- Job: the largest cup of a vacuum gripper range. It seals on smooth work, lifts it by its own stroke and springs back when vented.
- Load: hold 167 N at −60 kPa. Stroke 22 mm; work may slope 10°.
- Datum: the flat underside of the host's plate, 60 mm across, with a vacuum port at its centre.
- The plate has four blind M4 holes on a 35 mm circle. Their screws are driven from the work's side and draw a loose steel washer up towards the plate.
- The washer is 47.5 mm across and 1.5 thick, with a 22 mm centre hole. It holds the cup, and no air may leak in at this joint.
- Room below the plate: 94 mm across, 38 mm high.
- Work up to 120 °C for 10 s.
- 20,000 a year.

The force needs 167 / 0.06 = 2,783 mm², a 59.5 mm circle; the 78.5 mm lip seals 73.5 mm inside its land. Heat points to silicone, compression moulded. The 57 mm waist is wide for its 2.4 mm wall and vacuum draws it inwards, so I take 60 Shore A.

The top is a recess under a 53 mm rim. The washer buttons into a 48 mm undercut below the 42.5 mm rim bore, and the screws squeeze the rim against the plate. This seal lies outside the screws, so the four 6.5 mm driver holes in the roof can't leak to the room. In the mould the rim stretches 13 percent off its undercut. A central boss passes through the washer's hole and leads the air to the port.

Four 10 mm studs between the driver holes end 22 mm above the lip face. They span 45 mm, clear the waist and stop on the work, with air passing between them.

The part in CadQuery (millimetres):

```python
"""Cup 75. The largest cup, with a rim that is buttoned over the washer of a mounting plate.

The face of the lip is on z = 0, and the underside of the plate is at z = 34.5, on top of the rim.
"""

import math
import cadquery as cq

LIP_D, LIP_EDGE, LIP_LAND = 78.5, 0.9, 2.5
WAIST_D, WAIST_Z, WAIST_BEND, WAIST_WALL = 57, 6.5, 2, 2.4
BAND_D, BAND_BOTTOM, BAND_TOP = 83, 13, 17.2
BAND_UNDER, BAND_OVER = 2.8, 3
BAND_EDGE, BAND_ROOT, BAND_FOOT = 0.3, 2.5, 1.2
CONE_D, CONE_Z = 58, 29.5
CREST_D, CREST_Z, CHAMBER_R = 73.6, 14.7, 2
ROOF_D, ROOF_Z = 54, 27.5
STROKE = 22
VENT_RIB_SPAN = (0.3, 0.85)  # of the way from waist to band; it keeps the shut fold from clinging
BOLT_HOLE_D, BOLT_CIRCLE, BOLT_COUNT = 6.5, 35, 4
RIM_D, RIM_BORE, RIM_HEIGHT = 53, 42.5, 5
TOP_EDGE, RIM_FOOT, BOSS_FOOT = 0.25, 1.5, 0.5
UNDERCUT_D, UNDERCUT_HEIGHT, UNDERCUT_EDGE = 48, 1.8, 0.6  # takes the plate's washer
BOSS_D, BOSS_BORE, PASSAGE_D = 20.4, 14, 10
STUD_D, STUD_CHAMFER = 10, 2  # between the bolt holes, under the roof
STUD_ROOT = 0.5  # all round each stud, where it runs into the roof


def round_edges(*places):
    """Picks the circular edges of the given (diameter, z) places."""
    return lambda edge: edge.geomType() == "CIRCLE" and any(
        abs(2 * edge.radius() - diameter) < 0.001 and abs(edge.Center().z - z) < 0.001
        for diameter, z in places
    )


def waist_arc(radius, below, above):
    """Three points of the arc round the waist that runs tangent into the lip, from below, and into the lower cone, to above."""
    centre = cq.Vector(WAIST_D / 2 + WAIST_WALL + WAIST_BEND, WAIST_Z)

    def touch(point, side):
        way = cq.Vector(*point) - centre
        angle = math.atan2(way.y, way.x) + side * math.acos(radius / way.Length)
        return centre + cq.Vector(math.cos(angle), math.sin(angle)) * radius

    return touch(below, -1), centre - cq.Vector(radius, 0), touch(above, 1)


def revolved(arc, points, corners):
    """A body round z whose section is the arc and the points after it, with (point, radius) corners rounded."""
    outline = cq.Workplane("XY").moveTo(arc[0].x, arc[0].y).threePointArc(arc[1], arc[2])
    for x, y in points:
        outline = outline.lineTo(x, y)
    section = cq.Sketch().face(outline.close().val())
    for (x, y), radius in corners:
        section = section.vertices(cq.selectors.NearestToPointSelector((x, y, 0))).fillet(radius).reset()
    return cq.Workplane("XZ").placeSketch(section).revolve(360, (0, 0, 0), (0, 1, 0))


def bellows_body():
    """The outside of lip, waist, band and upper cone, as a full body."""
    lip_top, root = (LIP_D / 2, LIP_EDGE), (BAND_D / 2 - BAND_UNDER, BAND_BOTTOM)
    band_corners = [(BAND_D / 2, BAND_BOTTOM), (BAND_D / 2, BAND_TOP)]
    cone_foot, cone_top = (BAND_D / 2 - BAND_OVER, BAND_TOP), (CONE_D / 2, CONE_Z)
    groove = waist_arc(WAIST_BEND, lip_top, root)
    bellows = revolved(
        groove,
        [root, *band_corners, cone_foot, cone_top, (0, CONE_Z), (0, 0), (LIP_D / 2, 0), lip_top],
        [(corner, BAND_EDGE) for corner in band_corners] + [(root, BAND_ROOT), (cone_foot, BAND_FOOT)],
    )
    # Vent ribs down the lower cone, left and right
    start, end = (groove[2] + (cq.Vector(*root) - groove[2]) * share for share in VENT_RIB_SPAN)
    for side in (-1, 1):
        slope = cq.Vector(side * (end - start).x, 0, (end - start).y)
        rib = (
            cq.Workplane(cq.Plane(origin=(side * start.x, 0, start.y), xDir=(0, 1, 0), normal=slope))
            .circle(WAIST_WALL / 2)
            .extrude(slope.Length)
            .edges("%CIRCLE")
            .fillet(WAIST_WALL / 4)
        )
        bellows = bellows.union(rib)
    return bellows


def chamber_body():
    """The air inside lip and fold, up to the roof."""
    land, crest, eaves = (LIP_D / 2 - LIP_LAND, 0), (CREST_D / 2, CREST_Z), (ROOF_D / 2, ROOF_Z)
    throat = waist_arc(WAIST_BEND + WAIST_WALL, land, crest)
    return revolved(
        throat,
        [crest, eaves, (0, ROOF_Z), (0, 0), land],
        [(crest, CHAMBER_R), (eaves, CHAMBER_R)],
    )


floor, roof = CONE_Z, ROOF_Z
cup = bellows_body().cut(chamber_body())

# Rim and boss
top = cq.Workplane("XY", origin=(0, 0, floor))
undercut = top.circle(UNDERCUT_D / 2).extrude(UNDERCUT_HEIGHT)
rim = top.circle(RIM_D / 2).circle(RIM_BORE / 2).extrude(RIM_HEIGHT).cut(undercut)
boss = top.circle(BOSS_D / 2).circle(BOSS_BORE / 2).extrude(RIM_HEIGHT)
bead = floor + UNDERCUT_HEIGHT
cup = (
    cup.union(rim)
    .union(boss)
    .faces(">Z")
    .edges()
    .fillet(TOP_EDGE)
    .edges()
    .filter(round_edges((RIM_D, floor)))
    .fillet(RIM_FOOT)
    .edges()
    .filter(round_edges((BOSS_D, floor)))
    .fillet(BOSS_FOOT)
    .edges()
    .filter(round_edges((UNDERCUT_D, floor), (UNDERCUT_D, bead), (RIM_BORE, bead)))
    .fillet(UNDERCUT_EDGE)
)

# Air passage and bolt holes
passage = cq.Workplane("XY", origin=(0, 0, floor)).circle(PASSAGE_D / 2).extrude(roof - floor)
bolt_holes = (
    cq.Workplane("XY", origin=(0, 0, floor))
    .polarArray(BOLT_CIRCLE / 2, 0, 360, BOLT_COUNT)
    .circle(BOLT_HOLE_D / 2)
    .extrude(roof - floor)
)
cup = (
    cup.cut(passage)
    .cut(bolt_holes)
    .edges()
    .filter(round_edges((PASSAGE_D, floor), (BOLT_HOLE_D, floor)))
    .fillet(TOP_EDGE)
)

# Studs that meet the work at full stroke
studs = (
    cq.Workplane("XY", origin=(0, 0, roof))
    .polarArray(BOLT_CIRCLE / 2, 180 / BOLT_COUNT, 360, BOLT_COUNT)
    .circle(STUD_D / 2)
    .extrude(STROKE - roof)
    .faces("<Z")
    .edges()
    .chamfer(STUD_CHAMFER)
)
cup = (
    cup.union(studs)
    .edges()
    .filter(round_edges((STUD_D, roof)))
    .filter(lambda edge: abs(edge.Center().x) > 1)  # not the air passage
    .fillet(STUD_ROOT)
)

result = cup
```
